Please design the spring that holds a pair of power devices, transistors or diodes, against the heat sink of our solar inverter. They lie head to head, with an M4 tapped hole in the sink midway between them; measure everything from that hole and the sink's face.

Each case is 16 mm wide, 21 long and 5 thick, centred 24 from the hole, with its top 6.2 up. Press each with about 60 N, within 2 mm of its middle. Case heights vary a little. Under each case lies a brittle ceramic pad, its near edge 7.5 from the hole and its top 1.1 up; don't touch it.

A plastic frame, 3 high, leaves a slot 12.4 wide between the cases. For repair, the spring must come out through a 16 × 56 window in the circuit board above.

The sink runs between −25 and about 85 °C. Nine pairs per inverter make 540,000 springs a year.

One screw can serve both devices if the spring is symmetrical: the two 60 N arms balance, and the clip doesn't tip.

Each arm rises from the screw to a knee 9.7 mm up, then slopes down to the case, touching it about 23 from the hole. The detour makes the arm long and soft. It is formed 10° beyond its seated shape, so its end is sprung about 2.2 mm, and 0.1 of height error changes the force by only 3 N.

The strip is 12 × 0.8. At the edge of the screw's head the stress is 60 × 19.4 / (12 × 0.8² / 6) = 910 MPa, which calls for hard-rolled 301 spring strip. Hard strip cracks in tight bends, so the inside radii are 3.2.

The heels pass about 0.8 clear of the pads. The tips turn up, so a smooth bend bears on the case and not a sheared edge. In its 12.4 slot the clip can't turn with the screw. Blanking and multi-slide forming suit 540,000 a year.

The part in CadQuery (millimetres):

```python
"""Device clip. A leaf spring that is screwed to the sink and presses a device with each end; its heels pass 0.8 over the pads' edges.
Drawn as it sits, pressed down on the devices. It is made with each knee bent 10° further, so that the bends that press the cases stand about 2.2 lower than here, and the tips about 2.8."""

import math

import cadquery as cq

M4_CLEAR = 4.5
DEVICE = (16, 21, 5)
DEVICE_AT = 24
PAD = (28, 35, 1)
PASTE = 0.1  # on both faces of each pad
DEVICE_Z = PAD[2] + 2 * PASTE
CLIP_WIDE = 12
CLIP_THICK = 0.8
CLIP_BEND = 3.2
CLIP_HEEL = 5.9
CLIP_KNEE = (10.4, 10)


def bent(points, thick, radius):
    """The section of a bent sheet along its middle line."""
    points = [cq.Vector(*p) for p in points]
    half = thick / 2
    middle = radius + half
    first = (points[1] - points[0]).normalized()
    start = points[0] + cq.Vector(-first.y, first.x) * half
    section = cq.Workplane("YZ").moveTo(start.x, start.y)

    # out along the right side of the path, and back along the other
    for path in (points, points[::-1]):
        ways = [(b - a).normalized() for a, b in zip(path, path[1:])]
        rights = [cq.Vector(d.y, -d.x) for d in ways]
        p = path[0] + rights[0] * half
        section = section.lineTo(p.x, p.y)
        for i, corner in enumerate(path[1:-1]):
            setback = middle * math.tan(ways[i].getAngle(ways[i + 1]) / 2)
            turn = math.copysign(1, ways[i + 1].dot(rights[i]))  # 1 to the right
            tangent = corner - ways[i] * setback
            center = tangent + rights[i] * (turn * middle)
            a = tangent + rights[i] * half
            m = center + (corner - center).normalized() * (middle - turn * half)
            b = corner + ways[i + 1] * setback + rights[i + 1] * half
            section = section.lineTo(a.x, a.y).threePointArc((m.x, m.y), (b.x, b.y))
        p = path[-1] + rights[-1] * half
        section = section.lineTo(p.x, p.y)
    return section.close()


CLIP_ARM = [(CLIP_HEEL, CLIP_THICK / 2), CLIP_KNEE, (DEVICE_AT - 1, DEVICE_Z + DEVICE[2] + 0.2), (DEVICE_AT + 2.5, DEVICE_Z + DEVICE[2] + 1.4)]
CLIP_PATH = [(-y, z) for y, z in CLIP_ARM[::-1]] + CLIP_ARM

clip = bent(CLIP_PATH, CLIP_THICK, CLIP_BEND).extrude(CLIP_WIDE / 2, both=True)
clip = clip.cut(cq.Workplane("XY").circle(M4_CLEAR / 2).extrude(2 * CLIP_THICK, both=True))

result = clip
```
